- Carries everything inside a palm-sized toy quadcopter's body; 200,000 a year.
- Datum: middle of the crosswise axle, x along it, nose toward -y, z up.
- Four motors, 6 mm cans, upright at x ±20.25, y ±20.25, z -7 to 8, inserted from above. Each lifts 0.1 N and twists 2 mN m stalled. Two 0.5 mm wires run from its bottom to the board.
- Two steel half axles, 1.6 mm, 1.7 over knurls, inner ends at x ±1.5; falls push them inward.
- Board: underside z 1.9; 1.4 mm screws at (-6.7, -4.3) and (6.7, 4.3).
- Battery socket under it: 6.4 wide, 4 high, mouth y 17.3; flange 7.8 wide, y 8.5 to 9.3. Takes plug pull and push.
- Two 1.6 mm lights: x ±4.2, z -6.5, bases behind y -14.5.
- Cell below z -4.5.
- Shells clamp it in diagonal gaps 3.1 wide, z -4 to -1.
- Humid rooms, to 35 °C.

One moulding locates motors, axles and board from each other, and PA6 is tough enough for hooks that spring over the motors. A 0.8 mm deck carries four diagonal arms, 2.8 mm wide and 3 mm high where the shells clamp them. A 1.2 mm groove in each takes the two wires side by side.

Each motor cup has a ledge on its outer side and two hooks at right angles to it. The mould can therefore form the ledge from above and the hooks' undersides from below. Damp nylon swells, so two crush ribs stand 0.15 mm into the can's space and hold it against 2 mN m / 3 mm = 0.67 N.

The axle bores are 1.58 mm wide and 10 mm deep. They end at 3 mm of solid plastic, which centres the halves and takes inward knocks. Side slides form them.

Cheeks on the tail side of the socket's flange take the plug's pull, and stops on its nose side take the push. Forked stays hold the lights.

The part in build123d (millimetres):

```python
"""Frame."""

import math
from build123d import *

DRAFT = 1
SLIGHT_DRAFT = 0.55
PLAY = 0.15  # under the hooks, and round the socket
AXLE_D = 1.6
AXLE_STOP = 1.5  # the axle is two halves, each pressed home against the solid middle of the frame
AXLE_BORE = AXLE_D - 0.02
MOTOR_PITCH = 40.5
MOTOR_REACH = MOTOR_PITCH / math.sqrt(2)
MOTOR_D, MOTOR_L, MOTOR_TOP = 6, 15, 8
ROTORS = [("front right", 225, -48, 1), ("front left", 315, 44, -1), ("rear left", 45, -51, 1), ("rear right", 135, 56, -1)]
DECK_Z, DECK_T = -3.5, 0.8
DECK_TOP, FRAME_PARTING = DECK_Z + DECK_T, DECK_Z + DECK_T / 2
DECK_HALF, DECK_FRONT, DECK_REAR = 9.2, -12.6, 11.4
RIB = 0.8
ARM_W, ARM_BOTTOM, ARM_TOP, ARM_ROOT, GROOVE_W, GROOVE_FROM = 2.8, -4, -1, 12, 1.2, 3.2
CUP_D, CUP_BOTTOM, CUP_LIP, CUP_THROAT = 7.7, -8.8, 5, 0.6  # round a 6 mm can
PRONG_W, PRONG_TIP_W, PRONG_TOP, HOOK, HOOK_LAND = 2.8, 2, 10, 0.5, 0.4
CUP_WINDOW_W, CUP_WINDOW_TOP = 2.4, -3.4
LEDGE_FROM, LEDGE_T, SHUT_OFF = 2, 0.9, 3
CRUSH_RIB_D, CRUSH_RIBS = 0.6, (135, 225)  # these run up to the throat, and press the can against the far wall
CRUSH = 0.15  # the ribs stand so far into the can, and spring the cup open at its duct, so that a damp, warm cup still takes the motor's torque
CRUSH_CREST = MOTOR_D / 2 - CRUSH
THROAT_FLOOR, THROAT_FROM, THROAT_LEAD_IN = CUP_THROAT - 0.3, 1.6, (0.2, 0.9)
MOTOR_SEAT, HOOK_SEAT = MOTOR_TOP - MOTOR_L, MOTOR_TOP + PLAY
CUP_BORE = MOTOR_D - 0.1  # the prongs and the slotted wall spring against the can
DUCT_W, DUCT_END, DUCT_BORE_W, DUCT_BORE_END = 3.2, 5.5, 1.6, 4.6
POST_W, POST_FROM, COLLAR_D, COLLAR_TO = 3.6, 7, 3, 11.5
BRIDGE_SLOT = (16.6, 1.4, 1.9)  # cores the bridge under the axle
BOSS_D, PILOT_D, PILOT_DEPTH = 2.9, 1.1, 4.7
FORK_Y, FORK_FROM, FORK_TO, FORK_BOTTOM = -15.3, 2.65, 6.8, -6.5
CRADLE_FROM, CRADLE_TO, CRADLE_WALL, CRADLE_STOP_FROM = 9.3, 15.5, 0.9, 1.9
SPAR_FROM, SPAR_TO, SPAR_TOP, SLEEPER_X = 5.8, 11.5, 0.3, 2
SKID_X, SKID_L, SKID_H = 5.6, 21, 0.7  # the cell slides on these when a thumb presses it up
BOARD_Z = 1.9
BOARD_SCREWS = [(-6.7, -4.3), (6.7, 4.3)]
LED_X = 4.2
LED_Z = -6.5
LED_D = 1.6
SOCKET_SIZE = (6.4, 8, 4)
SOCKET_FLANGE = (7.8, 0.8)
SOCKET_SEAT = BOARD_Z - 0.05 - SOCKET_SIZE[2]  # the bare underside of the board shuts the socket in
SCREW_D = 1.4
FAR = 60
UP = (Align.CENTER, Align.CENTER, Align.MIN)
DOWN = (Align.CENTER, Align.CENTER, Align.MAX)


def tan(degrees):
    return math.tan(math.radians(degrees))


def mirrored(half):
    """The whole outline from its +x half."""
    return [*half, *((-x, y) for x, y in half[::-1] if x)]


def both_sides(outline):
    return [outline, [(-x, y) for x, y in outline[::-1]]]


def prism(outline, bottom, top, taper=0):
    with BuildPart() as column:
        with BuildSketch(Plane.XY.offset(bottom)):
            Polygon(*outline, align=None)
        extrude(amount=top - bottom, dir=(0, 0, 1), taper=taper)
    return column.part


def drafted_both_ways(sketch, parting, bottom, top):
    """A sketch raised and sunk from the parting, each way with draft."""
    with BuildPart() as column:
        face = Pos(0, 0, parting) * sketch
        extrude(face, amount=top - parting, taper=SLIGHT_DRAFT)
        extrude(face, amount=bottom - parting, taper=SLIGHT_DRAFT)
    return column.part


def over_ledge():
    """The wedge of a cup's bore that lies on and above its ledge; +x points away from the body."""
    with BuildPart() as wedge:
        with BuildSketch(Plane.XZ):
            Polygon((LEDGE_FROM, MOTOR_SEAT - LEDGE_T), (CUP_D, MOTOR_SEAT - LEDGE_T), (CUP_D, HOOK_SEAT), (LEDGE_FROM - MOTOR_L * tan(SHUT_OFF), HOOK_SEAT), (LEDGE_FROM, MOTOR_SEAT), align=None)
        extrude(amount=CUP_D, both=True)
    return wedge.part


def cup_bore():
    """The bore that narrows up to the hooks, and the wire duct beside it."""
    depth = HOOK_SEAT - CUP_BOTTOM
    with BuildPart() as bore:
        with Locations((0, 0, HOOK_SEAT)):
            Cone(CUP_BORE / 2 + depth * tan(SLIGHT_DRAFT), CUP_BORE / 2, depth, align=DOWN)
        add(prism([(-DUCT_BORE_END, -DUCT_BORE_W / 2), (0, -DUCT_BORE_W / 2), (0, DUCT_BORE_W / 2), (-DUCT_BORE_END, DUCT_BORE_W / 2)], CUP_BOTTOM, CUP_THROAT + RIB, SLIGHT_DRAFT))
        add(over_ledge(), mode=Mode.SUBTRACT)
    return bore.part


def ledge_well():
    """The rest of the bore, which widens upward from the ledge."""
    with BuildPart() as well:
        with Locations((0, 0, MOTOR_SEAT)):
            Cone(CUP_BORE / 2, CUP_BORE / 2 + MOTOR_L * tan(SLIGHT_DRAFT), HOOK_SEAT - MOTOR_SEAT, align=UP)
        add(over_ledge(), mode=Mode.INTERSECT)
    return well.part


def throat_well():
    """The inner side of a cup's bore above its crush ribs, which widens upward as their lead-in."""
    wider, high = THROAT_LEAD_IN
    bore, start = CUP_BORE / 2, THROAT_FLOOR - high
    with BuildPart() as well:
        with BuildSketch(Plane.XZ):
            Polygon((0, start), (CRUSH_CREST, start), (bore + wider, THROAT_FLOOR), (bore + wider + 0.1, HOOK_SEAT), (0, HOOK_SEAT), align=None)
        revolve(axis=Axis.Z)
        split(bisect_by=Plane((-THROAT_FROM, 0, start), z_dir=(-1, 0, tan(DRAFT))))
    return well.part


def motor_cup():
    """A slotted cup with a ledge under the motor and two hooked prongs over it."""
    bore = CUP_BORE / 2
    with BuildPart() as cup:
        with BuildSketch(mode=Mode.PRIVATE) as barrel:
            Circle(CUP_D / 2)
        add(drafted_both_ways(barrel.sketch, FRAME_PARTING, CUP_BOTTOM, PRONG_TOP))
        with BuildSketch(Plane.XZ):
            Polygon((-CUP_D, THROAT_FLOOR), (-PRONG_W / 2, THROAT_FLOOR), (-PRONG_TIP_W / 2, PRONG_TOP), (PRONG_TIP_W / 2, PRONG_TOP), (PRONG_W / 2 - 0.1, CUP_LIP), (CUP_D, CUP_LIP),
                    (CUP_D, FAR), (-CUP_D, FAR), align=None)
        extrude(amount=CUP_D, both=True, mode=Mode.SUBTRACT)
        with BuildSketch(mode=Mode.PRIVATE) as duct:
            with Locations((-DUCT_END / 2, 0)):
                Rectangle(DUCT_END, DUCT_W)
        add(drafted_both_ways(duct.sketch, FRAME_PARTING, CUP_BOTTOM, CUP_THROAT))
        add(cup_bore(), mode=Mode.SUBTRACT)
        add(ledge_well(), mode=Mode.SUBTRACT)
        with BuildSketch(Plane.XZ):
            Polygon((0, HOOK_SEAT), (bore - HOOK, HOOK_SEAT), (bore - HOOK, HOOK_SEAT + HOOK_LAND), (bore + 0.2, PRONG_TOP), (0, PRONG_TOP), align=None)
        revolve(axis=Axis.Z, mode=Mode.SUBTRACT)
        with BuildSketch(Plane.XZ):
            with Locations((0, CUP_BOTTOM)):
                Trapezoid(CUP_WINDOW_W + 0.2, CUP_WINDOW_TOP - CUP_BOTTOM, 90 - DRAFT, align=(Align.CENTER, Align.MIN))
        extrude(amount=CUP_D, both=True, mode=Mode.SUBTRACT)
        with Locations(*[Rot(0, 0, way) * Pos(CRUSH_CREST + CRUSH_RIB_D / 2, 0, CUP_BOTTOM) for way in CRUSH_RIBS]):
            Cylinder(CRUSH_RIB_D / 2, THROAT_FLOOR - CUP_BOTTOM, align=UP)
        add(throat_well(), mode=Mode.SUBTRACT)
    return cup.part


def arm_places(reach):
    return [Rot(0, 0, way) * Pos(reach, 0, 0) for _, way, _, _ in ROTORS]


def wall_pair(x0, x1, y0, y1, top):
    """A drafted block on the deck, and its twin on the other side."""
    return [prism(outline, DECK_TOP, top, SLIGHT_DRAFT) for outline in both_sides([(x0, y0), (x1, y0), (x1, y1), (x0, y1)])]


def bridge_slot():
    return prism([(sx * BRIDGE_SLOT[0] / 2, sy * BRIDGE_SLOT[1] / 2) for sx, sy in ((-1, -1), (1, -1), (1, 1), (-1, 1))], DECK_Z - SKID_H, DECK_Z + BRIDGE_SLOT[2], SLIGHT_DRAFT)


arm = MOTOR_REACH - DUCT_BORE_END - ARM_ROOT
on_arm = (Align.MIN, Align.CENTER, Align.MIN)
cheek, spar, stop = SOCKET_SIZE[0] / 2 + PLAY, SOCKET_FLANGE[0] / 2 + PLAY, CRADLE_FROM - SOCKET_FLANGE[1] - PLAY
with BuildPart() as frame:
    with BuildSketch(Plane.XY.offset(DECK_Z)):
        with Locations((0, (DECK_FRONT + DECK_REAR) / 2)):
            RectangleRounded(2 * DECK_HALF, DECK_REAR - DECK_FRONT, 1)
        Polygon(*mirrored([(spar + 2 * CRADLE_WALL, CRADLE_FROM), (cheek + CRADLE_WALL + PLAY, CRADLE_TO + PLAY)]), align=None)
    extrude(amount=DECK_T)
    with Locations((0, (DECK_FRONT + DECK_REAR) / 2, DECK_Z)), GridLocations(2 * SKID_X, 0, 2, 1):
        Box(RIB, SKID_L, SKID_H, align=DOWN)
    # Rails along the deck, and four grooved arms that cross on it, with their cups
    with Locations((0, 0, DECK_TOP)), GridLocations(2 * DECK_HALF - RIB, 0, 2, 1):
        Box(RIB, 2 * ARM_ROOT * math.sqrt(0.5), ARM_TOP - DECK_TOP, align=UP)
    with Locations(*arm_places(ARM_ROOT)), Locations((0, 0, ARM_BOTTOM)):
        Box(arm - RIB / 2, ARM_W, ARM_TOP - ARM_BOTTOM, align=on_arm)
    with Locations(*arm_places(0)), Locations((0, 0, DECK_TOP)):
        Box(ARM_ROOT, ARM_W, ARM_TOP - DECK_TOP, align=on_arm)
    with Locations(*arm_places(MOTOR_REACH)):
        add(motor_cup())
    with Locations(*arm_places(GROOVE_FROM)), Locations((0, 0, DECK_TOP)):
        Box(ARM_ROOT + arm + RIB / 2 - GROOVE_FROM, GROOVE_W, FAR, align=on_arm, mode=Mode.SUBTRACT)
    # Axle posts with their collars, and the bridge between them; each half axle has one unbroken blind bore
    add(wall_pair(POST_FROM, DECK_HALF, -POST_W / 2, POST_W / 2, BOARD_Z))
    with BuildSketch(Plane.YZ):
        with BuildLine():
            Polyline((-COLLAR_D / 2, 0), (-COLLAR_D / 2 - 0.05, DECK_TOP), (COLLAR_D / 2 + 0.05, DECK_TOP), (COLLAR_D / 2, 0))
            RadiusArc((COLLAR_D / 2, 0), (-COLLAR_D / 2, 0), -COLLAR_D / 2)
        make_face()
    extrude(amount=POST_FROM + 0.5, both=True)
    add(bridge_slot(), mode=Mode.SUBTRACT)
    with Locations(Rot(0, 90, 0), Rot(0, -90, 0)), Locations((0, 0, COLLAR_TO)):
        Cylinder(COLLAR_D / 2, COLLAR_TO - DECK_HALF + 1, align=DOWN)
        Cylinder(AXLE_BORE / 2, COLLAR_TO - AXLE_STOP, align=DOWN, mode=Mode.SUBTRACT)
        Cone(AXLE_BORE / 2, AXLE_D / 2 + 0.1, 0.3, align=DOWN, mode=Mode.SUBTRACT)
    # Board bosses
    with BuildSketch(Plane.XY.offset(DECK_TOP)):
        with Locations(*BOARD_SCREWS):
            Circle(BOSS_D / 2)
    extrude(amount=BOARD_Z - DECK_TOP, taper=SLIGHT_DRAFT)
    with Locations(*[(x + math.copysign(BOSS_D / 2, x), y + math.copysign(0.6, y), DECK_TOP) for x, y in BOARD_SCREWS]):
        Box(1.2, 3.2, ARM_TOP - DECK_TOP, align=UP)  # web to the rail and the arm
    with Locations(*[(x, y, BOARD_Z) for x, y in BOARD_SCREWS]):
        Hole(PILOT_D / 2, PILOT_DEPTH)
        Cone(PILOT_D / 2, SCREW_D / 2, 0.3, align=DOWN, mode=Mode.SUBTRACT)
    # Cradle of the socket: it lies on two sleepers, the cheeks take the pull on its flange, the stops take the push, and spars tie both to the arms
    add(wall_pair(SLEEPER_X, SLEEPER_X + RIB, stop - PLAY, CRADLE_TO, SOCKET_SEAT))
    add(wall_pair(cheek, cheek + CRADLE_WALL, CRADLE_FROM, CRADLE_TO, BOARD_Z))
    add(wall_pair(CRADLE_STOP_FROM, cheek + CRADLE_WALL, stop - CRADLE_WALL, stop, BOARD_Z))
    add(wall_pair(spar, spar + CRADLE_WALL, SPAR_FROM, SPAR_TO, SPAR_TOP))
    # A fork for each headlight, on a stay from the deck
    for stay in both_sides([(FORK_TO - 1, FORK_Y + RIB / 2), (FORK_TO, FORK_Y + RIB / 2), (FORK_TO, DECK_FRONT + 1), (FORK_TO - 1, DECK_FRONT + 1)]):
        add(prism(stay, ARM_BOTTOM, DECK_TOP))
    with BuildSketch(Plane.XZ.offset(-FORK_Y - RIB)):
        for fork in both_sides([(FORK_FROM, DECK_TOP), (FORK_FROM, FORK_BOTTOM), (2 * LED_X - FORK_FROM, FORK_BOTTOM), (FORK_TO, ARM_BOTTOM), (FORK_TO, DECK_TOP)]):
            Polygon(*fork, align=None)
        with Locations((-LED_X, LED_Z - LED_D), (LED_X, LED_Z - LED_D)):
            SlotCenterToCenter(2 * LED_D, LED_D + 0.2, rotation=90, mode=Mode.SUBTRACT)
    extrude(amount=RIB)

result = frame.part
```
